- Joins shaft, magnet ring and propeller in a small outrunner motor.
- Datum: top of the upper bearing, on the axis; Z up.
- Shaft: 1.51 mm where it meets this part, ending at z = 6.9. The bearing's inner ring is 2.3 mm across.
- Steel ring: 13.0 mm bore, 14.2 mm outside, top edge at z = 0.6. It must run true with the shaft.
- Twelve magnets in that ring, each a 22° arc, outer radius 6.48 mm, tops at z = 0. They need even spacing.
- Coils below reach z = 0.75, out to 4.9 mm radius, and need cooling air.
- The stator that carries them is 11.0 mm across and reaches z = 0, inside the magnets.
- Propeller on top: 10 mm hub, 5 mm high, held by two M2x7 screws 5 mm apart.
- Turns at up to 50,000 rpm; 10 mN m, 1.4 N of lift.
- Outdoors; 8,000 a year.

At 50,000 rpm any error between shaft and ring shakes the craft, so the bore and the spigot that centres the ring are cut in one clamping. The part is turned and milled from 7075-T6. The 1.5 mm bore is a press fit on the shaft, and the 13.03 mm spigot one in the ring.

Twelve notches, 2.6 mm wide, in the spigot's foot space the magnets. A magnet is 2.47 mm across its back, so it has 0.13 mm of play.

A 2.3 mm boss meets only the bearing's inner ring. The roof's underside is at z = 1.3, 0.55 mm over the coils, and its top at 3.4. That gives the propeller screws 2 mm of thread, and they stop just short of the inside.

Three deep scoops break through the roof between three spokes, so air reaches the coils. At the rim they leave a 0.5 mm flange on the ring. Each spoke also has a 1.2 mm hole.

The model, in FreeCAD:

```python
"""Bell cap. Z = 0 is the face of the motor's base; the brief's datum is at TUBE_TOP, 8.6 mm above it."""

import FreeCAD as App
import Part
from FreeCAD import Vector

SIDES = (-1, 1)  # the two propeller screws, along X
M2 = 2.0
TUBE_TOP = 8.6
BEARING_BORE = 1.5
MAGNETS = 12
MAGNET_ARC = 22.0
MAGNET_NOTCH = 2.6  # in the cap's spigot, one for each magnet
BELL_D, RING_BORE, RING_Z, RING_H = 14.2, 13.0, 4.1, 5.1
CAP_TOP, CAP_ROOF, CAP_SPIGOT, CAP_POCKET_D, CAP_BOSS_D, CAP_CHAMFER = 12.0, 9.9, 1.3, 11.6, 2.3, 0.6
SPOKES, SCOOP_R, SCOOP_HUB_R, SCOOP_FLOOR = 3, 12.0, 4.2, 9.7
SPOKE_HOLE_D, SPOKE_HOLE_R = 1.2, 5.2
PROP_SCREWS = 5.0
RING_TOP = RING_Z + RING_H
SPIGOT_D = RING_BORE + 0.03  # a press fit, which centres the ring
SCOOP_AT = SCOOP_HUB_R + SCOOP_R
ORIGIN, Z_AXIS = Vector(0, 0, 0), Vector(0, 0, 1)


def polar(shape, count, start=0):
    """Copies of the shape, evenly spaced about Z."""
    return [shape.rotated(ORIGIN, Z_AXIS, start + i * 360 / count) for i in range(count)]


foot = RING_TOP - CAP_SPIGOT
profile = [(BEARING_BORE / 2, TUBE_TOP), (CAP_BOSS_D / 2, TUBE_TOP), (CAP_BOSS_D / 2, CAP_ROOF), (CAP_POCKET_D / 2, CAP_ROOF), (CAP_POCKET_D / 2, foot),
           (SPIGOT_D / 2, foot), (SPIGOT_D / 2, RING_TOP), (BELL_D / 2, RING_TOP), (BELL_D / 2, CAP_TOP - CAP_CHAMFER),
           (BELL_D / 2 - CAP_CHAMFER, CAP_TOP), (BEARING_BORE / 2 + 0.2, CAP_TOP), (BEARING_BORE / 2, CAP_TOP - 0.2)]
points = [Vector(r, 0, z) for r, z in profile]
cap = Part.Face(Part.makePolygon(points + points[:1])).revolve(ORIGIN, Z_AXIS, 360)

scoop = Part.makeCylinder(SCOOP_R, CAP_TOP, Vector(SCOOP_AT, 0, SCOOP_FLOOR))
cap = cap.cut(polar(scoop, SPOKES, 180 / SPOKES))

cap = cap.cut([Part.makeCylinder(M2 / 2, CAP_TOP, Vector(s * PROP_SCREWS / 2, 0, CAP_ROOF)) for s in SIDES])

spoke_hole = Part.makeCylinder(SPOKE_HOLE_D / 2, CAP_TOP, Vector(SPOKE_HOLE_R, 0, CAP_ROOF))
cap = cap.cut(polar(spoke_hole, SPOKES))

notch = Part.makeBox(3, MAGNET_NOTCH, TUBE_TOP - foot, Vector(RING_BORE / 2 - 3 / 2, -MAGNET_NOTCH / 2, foot))
cap = cap.cut(polar(notch, MAGNETS, MAGNET_ARC / 2))

result = cap.removeSplitter()
Part.show(result)
```
